In a 5/2 air valve, one sliding part joins port 1 to the port on its left or right while the other port vents outward; each path must shut before the next opens, with about 50 mm² free. Measured from port 1, the ports lie at 0, ±9.5 and ±19 mm, and fixed rubber lips, 9.75 mm inside, stand at ±4.9, ±14.4 and ±23.9 mm, each in a 10.4 mm bore that reaches 1.7 mm to either side; the part slides 4.5 mm each way, and only lip friction holds it, even on a moving arm. Each end carries a 16 mm piston with a 4.9 mm hole 5.8 mm deep, seated 48 mm from the part's middle, which pushes with 201 N at 10 bar; the air is filtered, at -5 to 50 °C, and 50,000 are needed a year.

Since lip friction alone holds the spool on a moving arm, it should be light. It is turned from 6061-T6 aluminium, ground, then hard anodised and polished for the rubber.

The 10 mm lands squeeze each lip by 0.125 mm a side. The two necks are 7.3 mm long; with 0.6 mm radii at their edges they open over 8.5 mm, less than the 9.5 mm between neighbouring lips, so one path shuts first. The radii also lead the lips back onto the lands.

A 4.4 mm neck leaves π/4 × (9.75² - 4.4²) = 59 mm² inside a lip. At full stroke the tightest neck edge stands 1.55 mm from its bore: π × 10.4 × 1.55 = 51 mm². The piston's force gives 201 / 15.2 = 13 N/mm² in the neck.

The outer lands end at 30 mm, so they still cover the outermost lips after 4.5 mm of travel. The pistons seat on shoulders at 48 mm, and knurled 5 mm spigots grip in their holes.

CAD program (OpenSCAD, mm):

```openscad
// Spool.

$fn = 96;

BODY_L = 82;
FACE = BODY_L / 2;
PITCH = 9.5;
LEAD_IN = 0.4;
LAND_D = 10;
NECK_D = 4.4;
STROKE = 9;
OVERLAP = 0.5;
LAND_END = 30;
LAND_R = 0.6;
STEM_D = 7;
SPIGOT_D = 5;
END_GAP = 2.5;
NECK_L = PITCH - 2 * (OVERLAP + LAND_R);
SHOULDER = FACE + STROKE / 2 + END_GAP;
CUP_GROOVE = 3;
BACK_T = 1.5;
FRONT_T = 1;
PISTON_T = BACK_T + CUP_GROOVE + FRONT_T;

NECK_IN = PITCH - NECK_L / 2;
NECK_OUT = PITCH + NECK_L / 2;
TIP = SHOULDER + PISTON_T;

// Half profiles: radius along x, spool axis along y.
module bar(d, y0, y1) {
    translate([0, y0]) square([d / 2, y1 - y0]);
}

// A land with rounded outer corners.
module land(y0, y1) {
    intersection() {
        translate([0, (y0 + y1) / 2])
            offset(r = LAND_R)
                square([LAND_D - 2 * LAND_R, y1 - y0 - 2 * LAND_R], center = true);
        translate([0, y0 - 1]) square([LAND_D, y1 - y0 + 2]);
    }
}

// A spigot with a lead-in chamfer at its tip.
module spigot() {
    polygon([
        [0, LAND_END],
        [SPIGOT_D / 2, LAND_END],
        [SPIGOT_D / 2, TIP - LEAD_IN],
        [SPIGOT_D / 2 - LEAD_IN, TIP],
        [0, TIP]
    ]);
}

rotate([0, 90, 0])
    rotate_extrude()
        union() {
            bar(NECK_D, -LAND_END, LAND_END);
            land(-NECK_IN, NECK_IN);
            for (m = [0, 1])
                mirror([0, m]) {
                    land(NECK_OUT, LAND_END);
                    bar(STEM_D, NECK_OUT + LAND_R, SHOULDER);
                    spigot();
                }
        }
```
